- A charging dock of about 63 g stands on hard floors with its back to a wall. This part keeps it from sliding sideways when a robot nudges it, and protects the floor.
- It goes under a flat plastic sole, egg-shaped, about 70.8 x 44.8 mm, with three sunk screws that should be hidden. On one long side a tongue about 9.5 mm wide stands out 1.2 mm beyond the egg, under the USB socket; it need not be covered.
- The sole must end up 1.0 mm above the floor, because the dock's contacts are set to the robot's height from there.
- The housing's edge surrounds the sole and comes down to 0.6 mm above the floor; it must not touch.
- Push from the robot: about 1.7 N, mostly toward the wall.
- Dry rooms, 10 to 30 °C. 30,000 a year.

One full sheet grips better on a dusty floor than small feet, and it covers the screws as well. I cut it from self-adhesive rubber sheet on a steel-rule die; a flat shape needs no mould.

The thickness is 1 mm, which puts the sole at its height and leaves the housing's edge 0.6 mm clear of the floor. The outline follows the sole but is about 0.2 mm smaller all round, roughly 70.4 x 44.4 mm. The sheet therefore does not bridge onto the housing, where its edge could catch and peel. It follows the egg only and leaves the tongue bare.

The dock's weight is only 0.6 N, so friction can't hold the full 1.7 N. The wall takes the push to the rear, and the pad has to resist only the part that goes sideways. To reach the screws the pad must be peeled off and replaced.

The part in CadQuery (millimetres):

```python
"""Dock pad. Z = 0 is the floor. +X points away from the wall, and X = 0 lies 60.3 in front of the dock's upright face."""

import cadquery as cq

DOCK_X = -60.3
FOOT_OUTLINE = [(-22, 0), (-20.8, 11), (-17.5, 18.2), (-12.5, 22.2), (-3, 24.2), (12, 24.2), (24, 22.6), (38, 18.4), (47.5, 12), (53, 0)]  # from the dock's face
SOLE_Z = 1
PAD_INSET = 2.3


def both(half):
    """An outline from its half on one side of the first axis."""
    return [*half, *((u, -v) for u, v in reversed(half) if v)]


def foot_outline(z, inset):
    (back, _), (nose, _) = FOOT_OUTLINE[0], FOOT_OUTLINE[-1]
    middle, half = (back + nose) / 2, max(y for _, y in FOOT_OUTLINE)
    points = [
        (DOCK_X + middle + (x - middle) * (1 - inset / (nose - middle)), y * (1 - inset / half))
        for x, y in both(FOOT_OUTLINE)
    ]
    return cq.Workplane("XY").workplane(offset=z).spline(points, periodic=True, makeWire=True)


rubber = foot_outline(0, PAD_INSET).extrude(SOLE_Z)

result = rubber
```
